In a robot's elbow, a thin steel gear cup turns the forearm. The hub links cup, bearing and output flange. z = 0 is the flange's face.

- Flange: covers 28 to 50 mm across, centres on the hub's outside, and has twelve 3.4 mm holes on a 39 circle.
- Cup: boss 27.2 mm across with its face at z = 6, bore 11, six 3.5 mm holes on a 19 circle. A friction shim 0.15 thick lies under it. The cup's body is 43.2 mm across and extends upward.
- A clamp above the boss has M3 threads on the 19 circle and an 11 mm pilot that centres cup and hub.
- Crossed roller bearing, bore 50, at z = 13.9 to 21.9. Its inner ring needs a stop above, at most 53.5 mm across.
- Fixed screw heads begin at z = 24.4.
- Torque 28 N m, 31 in a hard stop; tilting moment about 5 N m at rest, and roughly 30 N m when the base joint swings the arm at its peak torque.
- Grease must not pass the flange joint.

The cup sits inside the bearing, so the hub becomes a pot around it. It is turned from 7075-T6 bar, which gives strong M3 threads in a thin floor, then drilled, tapped and anodised.

Torque goes straight through the floor, 5.85 mm thick: in from the cup's boss through the friction shim, out through twelve M3 threads to the flange. At 31 N m each of these screws shares 31 / (12 × 0.0195 m) = 132 N. Six clear holes let screws from below pull the cup down against the floor.

The wall only carries the bearing. It is 49.99 mm outside and 45 inside, so it is 2.5 mm thick and leaves the cup 0.9 mm all round. A shoulder 2 mm high and 53.5 across stops the inner ring and ends at z = 23.9, half a millimetre under the fixed heads.

A groove 0.75 mm deep in the lower face, outside the threads, takes a 1 mm O-ring against grease from the bearing's side. The twelve threads lie inside that ring and go through to the grease round the cup, so their screws are set with threadlocker, which seals them.

The model, in CadQuery:

```python
"""Gear hub. A pot round the gear's cup: its floor takes the cup's torque, and its wall runs in the roller bearing.

The model's origin is the joint's, so the flange's face lies at z = -52.4 here."""

import cadquery as cq

RUNNING_GAP = 1.5
LEAD_IN = 0.4
M3_CLEAR = 3.4
PILOT_PLAY = 0.005
GROOVE, GROOVE_DEPTH, GROOVE_INSET = 1.5, 0.75, 3  # for the O-ring in the hub's lower face, outside the flange's bolt circle
CUP_LENGTH = 21.4
CUP_BORE = 11
CUP_CIRCLE = 9.5
CUP_SCREWS = 6
CUP_ROOM = 0.9
CUP_SHIM = 0.15
ROLLER_BORE = 50
ROLLER_INNER_LAND = 53.5
NUT = 5.8
NUT_INSET = 0.2
HUB_FLOOR, HUB_SHOULDER, SCREW_HEAD_ROOM = 6, 2, 3.5

out = 46
teeth_r = 21.6
flange_circle, flange_screws = 19.5, 12
ring = 8

skirt_end = RUNNING_GAP - out
ring_face = skirt_end + NUT_INSET + NUT
ring_top = ring_face + ring
spline_face = ring_top + HUB_SHOULDER + SCREW_HEAD_ROOM
land_r = teeth_r + CUP_ROOM
cup_face = spline_face - CUP_LENGTH
flange_face = cup_face - HUB_FLOOR
flange_ring_r = flange_circle + GROOVE_INSET

seat, land, top, floor = ROLLER_BORE / 2 - PILOT_PLAY, ROLLER_INNER_LAND / 2, ring_top + HUB_SHOULDER, cup_face - CUP_SHIM
bore = CUP_BORE / 2
floor_fillet = 1.5

hub = (
    cq.Workplane("XZ")
    .moveTo(bore, flange_face)
    .lineTo(seat - LEAD_IN, flange_face)
    .lineTo(seat, flange_face + LEAD_IN)
    .lineTo(seat, ring_top)
    .lineTo(land, ring_top)
    .lineTo(land, top - LEAD_IN)
    .lineTo(land - LEAD_IN, top)
    .lineTo(land_r + LEAD_IN, top)
    .lineTo(land_r, top - LEAD_IN)
    .lineTo(land_r, floor + floor_fillet)
    .tangentArcPoint((land_r - floor_fillet, floor), relative=False)
    .lineTo(bore + LEAD_IN, floor)
    .lineTo(bore, floor - LEAD_IN)
    .close()
    .revolve(360, (0, 0, 0), (0, 1, 0))
)

hub = (
    hub.copyWorkplane(cq.Workplane("XY", origin=(0, 0, top)))
    .polarArray(CUP_CIRCLE, 180 / CUP_SCREWS, 360, CUP_SCREWS)
    .hole(M3_CLEAR)
)
hub = (
    hub.copyWorkplane(cq.Workplane("XY", origin=(0, 0, top)))
    .polarArray(flange_circle, 180 / flange_screws, 360, flange_screws)
    .hole(3)
)

gear_groove = (
    cq.Workplane("XY", origin=(0, 0, flange_face))
    .circle(flange_ring_r + GROOVE / 2)
    .circle(flange_ring_r - GROOVE / 2)
    .extrude(GROOVE_DEPTH)
)

result = hub.cut(gear_groove)
```
